A robot arm's turning plate stands on a hub, with its servo sunk through the plate. Two like spacers set the plate's height, one on each side of the servo.

Datum: the hub's top face, on the turning axis.

- The hub's flange is 42 mm across, with M3 threads at x ±7, y ±15.5.
- The plate is 4 mm thick and bolted down through the spacers.
- The undersides of the servo's ears are at height 8. They must stay about 1 mm above the plate.
- The servo's case fills y -10.15 to 10.15 from height 0.5 upward, and runs past the hub in x.
- The arm reaches out along x and tips the plate that way with 1 N m.
- The turntable should look clear.
- Indoor use; 2 a year.

The height follows from the stack: 8 mm to the ears, less 1 mm of air and the 4 mm plate, leaves 3 mm. That is a stock thickness of clear cast acrylic, so I laser-cut the spacer and leave its faces alone. Cast sheet can be 8% over its thickness, though: 0.24 mm here and 0.32 mm in the plate, which would leave only 0.44 mm of air. So measure both sheets before cutting, and use a pair that adds up to 7.2 mm at most.

A ring would run into the servo's case. A straight bar does not: it is 10 mm wide and centred on its screws at y 15.5, so its inner edge is at 10.5, 0.35 mm from the case. The play in its screw holes can close that gap: an M3 screw may measure only 2.87 mm, so a bar that sits askew comes 0.16 × 18 / 7 = 0.4 mm inward near its end. Pull each bar outward, away from the case, while its screws are tightened.

The bar is 40 mm long with 2 mm corner radii, and has two 3.2 mm holes 14 mm apart. The tipping moment acts along x, so it loads the front and rear pairs of screws with 1000 / 14 = 71 N, or 36 N a screw, which is small for M3.

The model, in CadQuery:

```python
"""Riser."""

import cadquery as cq

CLEAR = {2: 2.2, 3: 3.2, 3.5: 3.8, 4: 4.5, 5: 5.5, 6: 6.6, 8: 9, 10: 11}
ACRYLIC = 3
HUB_SCREWS = (14, 31)
RISER = (40, 10)

riser = (
    cq.Workplane("XY")
    .rect(*RISER)
    .extrude(ACRYLIC)
    .edges("|Z")
    .fillet(2)
    .faces(">Z")
    .workplane(origin=(0, 0, ACRYLIC))
    .pushPoints([(s * HUB_SCREWS[0] / 2, 0) for s in (-1, 1)])
    .hole(CLEAR[3])
)

result = riser
```
